The video antenna of an indoor quadcopter is the first thing to hit the floor in a tail-down fall, at 170 g from 1 m, and its holder must give way and come back. The holder stands in a slot in the tail, 9.5 mm wide at the mouth and 9.1 mm at the floor; from the middle of that floor at the slot's front wall, two 2 × 6 mm thread-forming screws come up through 1.5 mm of floor at 4.6 mm aft and 2.2 mm to each side. The 3 g antenna points backward, 38° above level, its collar 24.9 mm aft and 12.8 mm up; below the collar it has a stem 2.2 mm across and 14.4 mm long, then a 2.8 mm ferrule and a 1.1 mm coax with its plug already on, which runs forward into the tail through a channel in the front wall, its floor 6 mm up and its middle 3.7 mm to the right. The deck, fitted later, covers the front 6 mm of the slot, 11 mm above its floor. Yearly need: 5,000.

The holder must bend in a crash, so I mould it in TPU. It is 9.2 mm wide and is squeezed lightly at the slot's floor.

Two cheeks, each 2 mm thick, rise from the sole to a sleeve round the stem. The 5.2 mm gap between them gives the coax room to turn forward. Because the plug is already on the cable, the sleeve can't be a closed tube: a 1.4 mm slit lets the 1.1 mm coax in from the side.

The bore is 0.08 mm under the stem's size and grips it. The ferrule spreads the slit as it is pushed through a flared mouth, then snaps behind the sleeve's end, so the antenna needs no screw.

The mould parts on the middle plane. A slide drawn forward and up, square to the stem, forms the gap and the slit, and a pin drawn out along the stem forms the bore. The two 1.6 mm screw holes are drilled afterwards, 4.8 mm deep for the 4.5 mm of screw that enters them.

The part in CadQuery (millimetres):

```python
"""Antenna bracket. Places are given in the aircraft's frame, x aft, y to the right and z up; the middle of the slot's floor at its front wall is x = 41.8, y = 0, z = 19."""

import cadquery as cq

RIM_TOP = 19
TAIL_SLOT = 4.6
BRACKET_SCREWS, BRACKET_PILOT = [(46.4, -2.2), (46.4, 2.2)], (1.6, 4.8)  # from below, through the tail slot's floor
ANTENNA_AT, ANTENNA_ANGLE = (66.7, 31.8), 38
STEM_D, STEM_L, STEM_GRIP = 2.2, 14.4, 0.08
FERRULE_D = 2.8
SLIT_W, SLEEVE_MOUTH = 1.4, 0.5  # the coax is laid in through the slit, which opens as the ferrule passes
BRACKET_HALF, CHEEK_T, CHEEK_EDGE, SLEEVE_D = TAIL_SLOT, 2, 0.5, 4.4
BRACKET_SIDE = [(42.7, RIM_TOP), (55.4, RIM_TOP), (66.4, 35.9), (56.3, 38.5), (46.6, 24.8), (42, 24.8), (42, RIM_TOP + 0.7)]
BRACKET_EYE, BRACKET_KEY = (59, 33.6, 4.4), (56.3, 28.3, 2, 4)


def turned(points):
    """The solid of a profile of (radius, z) about Z."""
    return cq.Workplane("XZ").polyline(points).close().revolve(360, (0, 0), (0, 1))


def across(points, half=70):
    """A side profile of (x, z) drawn across the whole width."""
    return cq.Workplane("XZ").polyline(points).close().extrude(half, both=True)


ANTENNA_PLACE = cq.Location((ANTENNA_AT[0], 0, ANTENNA_AT[1]), (0, 1, 0), 90 - ANTENNA_ANGLE)


def stem_bore():
    r = (STEM_D - STEM_GRIP) / 2
    return turned([(0, -STEM_L - 0.5), (r, -STEM_L - 0.5), (r, -2 * SLEEVE_MOUTH), (r + SLEEVE_MOUTH, 0), (r + SLEEVE_MOUTH, 1), (0, 1)])


def bracket_gap():
    """The gap between the bracket's cheeks, in which the coax bends toward the tail, and the sleeve's slit; the gap's shoulder takes the stem's ferrule."""
    floor = [(ANTENNA_PLACE.inverse * cq.Location((x, 0, z))).toTuple()[0] for x, z in ((22.6, 44.6), (38, 24.9), (47, 24.9), (50.8, 20.4), (55, 20.4))]
    over = SLEEVE_D / 2 + 0.4
    side = [*[(x, z) for x, _, z in floor], (FERRULE_D / 2 + 0.1, -STEM_L), (-over, 0.07 - STEM_L), (-over, 3), (-over - 25, 3)]
    slit = [(-over - 1, -STEM_L - 0.5), (-0.5, -STEM_L - 0.5), (-0.5, 1), (-over - 1, 1)]
    return across(side, BRACKET_HALF - CHEEK_T).union(across(slit, SLIT_W / 2))


def bracket_pilots():
    """Where the two screw holes are drilled into the bracket's sole, in the antenna's frame."""
    return [ANTENNA_PLACE.inverse * cq.Location((x, y, RIM_TOP)) for x, y in BRACKET_SCREWS]


def make_antenna_bracket():
    """Two cheeks and a slit sleeve that grips the antenna's stem; in the antenna's frame, whose origin is on the stem's axis at the collar's underside, with Z along the stem toward the antenna's tip."""
    cheeks = (
        across(BRACKET_SIDE, BRACKET_HALF)
        .edges("|Y").sort(lambda edge: edge.Center().z)[-2:].fillet(1.8)
        .faces("|Y").edges().chamfer(CHEEK_EDGE)
    )
    eye = cq.Workplane("XZ").center(*BRACKET_EYE[:2]).circle(BRACKET_EYE[2] / 2).extrude(2 * BRACKET_HALF, both=True)
    key = cq.Workplane("XZ").center(*BRACKET_KEY[:2]).slot2D(BRACKET_KEY[3], BRACKET_KEY[2], 90).extrude(2 * BRACKET_HALF, both=True)
    cheeks = cheeks.cut(eye).cut(key)

    sleeve = cq.Workplane("XY").circle(SLEEVE_D / 2).extrude(-(STEM_L - 0.5))
    bracket = (
        cq.Workplane(obj=cheeks.val().moved(ANTENNA_PLACE.inverse))
        .union(sleeve)
        .cut(bracket_gap())
        .cut(stem_bore())
    )
    d, depth = BRACKET_PILOT
    pilot = turned([(0, -1), (d / 2, -1), (d / 2, depth), (0, depth + d * 0.3)]).val()
    for place in bracket_pilots():
        bracket = bracket.cut(cq.Workplane(obj=pilot.moved(place)))
    return bracket


result = make_antenna_bracket()
```
